This cover closes the battery opening in the deck of an outdoor robot vehicle and carries payload like the deck around it.

Measured from the middle of the opening:

- The opening is 295 × 315 mm with 15 mm corner radii.
- A foam gasket 5 mm wide runs round it, starting 1 mm outside its edge. It is 3 mm thick when free and must be squeezed to 2 mm.
- Four M6 threaded seats stand at ±158 mm across and ±168 mm along. Each is 13 mm in diameter and 2 mm above the deck.
- Deck screw heads begin 174.7 mm either side of the middle.

Load: 200 N, spread over the cover. Rain, dust and sunlight. It comes off in the field with hand tools. 150 a year.

A flat plate does everything asked here, because the four seats already set the gasket's squeeze. I laser-cut it from 3 mm 5052-H32 and powder-coat it against the weather.

At 330 × 350 mm it overlaps the opening by 17.5 mm on every side. That covers the gasket and the screw seats, and stays 9.7 mm inside the nearest deck screw heads. The four 6.6 mm holes lie 7 mm in from both edges, and the corners have a 7 mm radius about the same centres, so the margin round each screw is even.

Treated as a simple beam over 336 mm, the spread 200 N gives 200 × 336 / 8 = 8,400 N mm. On a section of 330 × 3² / 6 = 495 mm³ that is 17 MPa, far below yield. There are no bends or stiffeners, so the unloaded top is flat apart from the screw heads.

The part in build123d (millimetres):

```python
"""Hatch."""

from build123d import *

SIDES = (-1, 1)  # left, right
CLEAR = {3: 3.4, 4: 4.5, 5: 5.5, 6: 6.6}  # clearance holes, ISO 273
SHEET = 3
HATCH_W = 330
HATCH_L = 350
HATCH_R = 7
HATCH_EDGE = 7
HATCH_SCREWS = [(i * (HATCH_W / 2 - HATCH_EDGE), j * (HATCH_L / 2 - HATCH_EDGE)) for i in SIDES for j in SIDES]

with BuildPart() as hatch:
    with BuildSketch():
        RectangleRounded(HATCH_W, HATCH_L, HATCH_R)
        with Locations(*HATCH_SCREWS):
            Circle(CLEAR[6] / 2, mode=Mode.SUBTRACT)
    extrude(amount=SHEET)

result = hatch.part
```
